Under the tail of a spraying drone, an open-bottomed cast tub needs a floor. The two rear landing legs stand against this floor.

Datum: centreline (x) and the airframe's zero (y, rearward), in mm.
- Rim of the tub, symmetrical: (219, 221), (219, 260), (155, 345). Pads with M4 threads at (±135, 215), (±200, 215), (±203, 292), (±100, 351).
- Inside the tub, a web on each side ends flush with the rim, 3.5 mm thick there. It runs from (±143, 221) to (±207, 277), over the leg's flange.
- Each leg ends in a flat flange below the floor, centred on (±171, 254), with M4 threads at (±191, 251), (±152, 257) and (±168, 234). Its foot pushes up with 255 N, 111 mm behind and 38 mm outboard of that centre.
- Hoses pass at (±85, 272) in grommets for 18 mm holes, and a lead at (128, 300) in one for 10 mm.
- Hands must reach in to thread leads: an opening of 136 × 106, corner radius 8, centred on (0, 285), takes a rubber lid.

It is wetted with pesticide and hosed down. We need 5,000 a year.

The legs decide this plate. A foot's 255 N acts 117 mm from the flange's centre, so each leg brings in 30 N m as well as its push. The push goes straight up into the tub's web, which passes 6 mm from that centre. But the web can only press on the plate, so the moment still has to cross it in bending to reach the tub's walls. I therefore make it 3 mm thick, in aluminium 5052-H32. Its bending round the flange is to be tested.

All its neighbours meet it on flat faces, so it is laser-cut with no bends and then anodised. The outline covers the rim and runs out over the eight threaded pads, to 440 mm wide and 150 mm long, with rounded corners. Fourteen holes of 4.5 mm take the M4 screws: eight into the tub, and three down into each leg's flange.

The hand opening sits on the centreline between the legs, away from the path of their load. The hose holes leave 8 mm of metal beside it.

The part in OpenSCAD (millimetres):

```openscad
// Rear floor.

$fn = 96;

FLOOR_T = 3;
FLOOR_WINDOW = [285, 68, 53];  // centre y, half width, half height
FLOOR_SCREWS = [for (p = [[135, 215], [200, 215], [203, 292], [100, 351]], s = [1, -1]) [s * p.x, p.y]];
LEG_D = 22;
BEND_R = 60;
HOOP_X = 209;
HOOP_LEAN = 6.5;
FOOT_T = 1.5;
FOOT_Y = 365;
RAKE = 34;
REAR_Z = 345;
LEG_TOP = REAR_Z - FLOOR_T;
LEG_SCREWS = [[0, 20], [0, -20], [20, 0]];
SIDES = [1, -1];
eps = 1;

function unit(v) = v / norm(v);

function oblong(x0, x1, y0, y1, r = 0) = [[x0, y0, r], [x1, y0, r], [x1, y1, r], [x0, y1, r]];

// The arc of radius r that rounds corner p, on the way from a to b.
function bend(a, p, b, r) =
    let (
        u = unit(p - a),
        v = unit(b - p),
        turn = atan2(u.x * v.y - u.y * v.x, u * v),
        hand = sign(turn),
        heading = atan2(u.y, u.x),
        centre = p - u * r * tan(abs(turn) / 2) + hand * r * [-u.y, u.x],
        steps = max(1, ceil($fn * abs(turn) / 360))
    )
    [for (i = [0 : steps])
        let (h = heading + turn * i / steps)
        centre + hand * r * [sin(h), -cos(h)]];

// The outline through corners [x, y, radius].
function outline(points) =
    let (n = len(points), spots = [for (p = points) [p.x, p.y]])
    [for (k = [0 : n - 1])
        each bend(spots[(k + n - 1) % n], spots[k], spots[(k + 1) % n], points[k][2])];

// The direction up a leg.
function leg_up(side) = [-side * sin(HOOP_LEAN) * cos(RAKE), -sin(RAKE), cos(HOOP_LEAN) * cos(RAKE)];

// The point of a leg's centre line at height z.
function leg(side, z) =
    let (
        v = BEND_R + BEND_R * sin(RAKE),
        start = [side * (HOOP_X - v * sin(HOOP_LEAN)),
                 FOOT_Y + BEND_R * cos(RAKE),
                 LEG_D / 2 + FOOT_T + v * cos(HOOP_LEAN)],
        up = leg_up(side)
    )
    start + up * ((z - start.z) / up.z);

// An outline that is symmetric about the Y axis, from its corners at +X.
function across_centre(half) =
    concat(half, [for (i = [len(half) - 1 : -1 : 0]) [-half[i].x, half[i].y, half[i][2]]]);

FLOOR = across_centre([[121, 221, 4], [126, 208, 4], [210, 208, 6], [220, 222, 6],
                       [220, 274, 6], [194, 321, 6], [140, 358, 6]]);
HOSE_WAY = [85, 272];
LEAD_WAY = [128, 300];

module pad(points, z0, z1) {
    translate([0, 0, z0])
        linear_extrude(height = z1 - z0)
            polygon(outline(points));
}

module hole(d) {
    translate([0, 0, -eps])
        cylinder(d = d, h = FLOOR_T + 2 * eps);
}

module leg_holes(side) {
    up = leg_up(side);
    at = leg(side, LEG_TOP);
    translate([at.x, at.y, 0])
        rotate([0, 0, atan2(up.y, up.x)])
            for (p = LEG_SCREWS)
                translate(p) hole(4.5);
}

difference() {
    pad(FLOOR, 0, FLOOR_T);

    pad(oblong(-FLOOR_WINDOW[1], FLOOR_WINDOW[1],
               FLOOR_WINDOW[0] - FLOOR_WINDOW[2], FLOOR_WINDOW[0] + FLOOR_WINDOW[2], 8),
        -eps, FLOOR_T + eps);

    for (p = FLOOR_SCREWS)
        translate(p) hole(4.5);

    for (side = SIDES) {
        leg_holes(side);
        translate([side * HOSE_WAY.x, HOSE_WAY.y]) hole(18);
    }

    translate(LEAD_WAY) hole(10);
}
```
